Please design the fixed axle on which each free wheel of our pool cleaning robot turns. We need 120,000 a year.

Measure from the floor of its socket in the tray. The socket is 16.0 mm wide there and 16.3 mm at its mouth, 10.7 mm out, where the boss ends in a flat face of 22 mm diameter. The wheel's hub runs from 12.5 to 33.7 mm, with a bore of 16.4 mm in the middle and 16.6 mm at both ends. A hub cap presses on the axle's outer end at 34 mm. Its stem enters 11 mm deep, with ribs that reach 11.0 mm diameter, and a 3.5 mm screw from inside the tray runs right through into it.

The wheel turns at 40 rpm in chlorinated water, with no grease and no seal. The worst load is a hard landing on one wheel: 182 N, 11.5 mm outside the boss face.

The axle has to slide against a plastic hub with only pool water between them, so I choose acetal, which runs wet without grease and does not rust. Chlorine slowly attacks acetal, so it has to be a copolymer grade that its maker releases for pool water. At 120,000 a year it is injection moulded.

It is a tube 33.7 mm long. The inner end, 15.7 to 16.0 mm across, sits in the socket with 0.3 mm of play. A collar, 22 mm across and 1.5 mm thick, bears on the boss face and keeps the turning hub off the tray, with 0.3 mm free at each end of the hub. Outside it the journal tapers from 16.1 to 15.6 mm, which leaves at least 0.25 mm a side for water and grit.

The inner end is 10.4 mm long and stops 0.3 mm short of the socket's floor. If it filled the socket's 10.7 mm and were moulded 0.1 mm long, it would stand on the floor and the collar would miss the boss face.

The bore is 11.0 mm at the collar and opens toward both ends, so it passes the screw and takes the cap's ribs. Bore and outside both draft away from the collar. The mould can part there, and no line runs along the journal.

At the boss face 182 N x 11.5 mm / 312 mm³ gives 6.7 MPa, which is low for acetal.

The part in build123d (millimetres):

```python
"""Stub axle."""

from build123d import *

# z = 0 is the socket's floor: the tube runs from STUB_GAP to STUB_L, so that the collar lands first
STUB_D, STUB_BORE, STUB_L, STUB_COLLAR, STUB_GAP = 16, 11, 34, 1.5, 0.3
SIDE_Y = 136.5
BOSS_Y = 147


def edges_of(start, *steps):
    edges = []
    for step in steps:
        kind, *points = step if isinstance(step[0], str) else ("line", step)
        edges.append({"line": Edge.make_line, "arc": Edge.make_three_point_arc, "bow": Edge.make_bezier}[kind](start, *points))
        start = points[-1]
    return edges


def outline(*steps):
    """A closed sketch of lines, arcs and bows."""
    last = steps[-1][-1] if isinstance(steps[-1][0], str) else steps[-1]
    edges = edges_of(*steps, *([] if last == steps[0] else [steps[0]]))
    face = Face(Wire(edges))
    return face if face.normal_at().Z > 0 else Face(Wire([e.reversed() for e in edges[::-1]]))


def turned(*steps):
    """A section in (radius, z), revolved about z."""
    return Solid.revolve(outline(*steps).rotate(Axis.X, 90), 360, Axis.Z)


# a hollow journal, clamped between tray and hub cap and lubricated by the water
r, bore, collar = STUB_D / 2, STUB_BORE / 2, BOSS_Y - SIDE_Y + 0.2
with BuildPart() as stub:
    add(turned((bore + 0.15, STUB_GAP), (r - 0.6, STUB_GAP), (r - 0.14, STUB_GAP + 0.5), (r, collar), (r + 3, collar), (r + 3, collar + STUB_COLLAR), (r + 0.05, collar + STUB_COLLAR), (r - 0.18, STUB_L - 0.5), (r - 0.6, STUB_L), (bore + 0.25, STUB_L), (bore, collar)))

result = stub.part
```
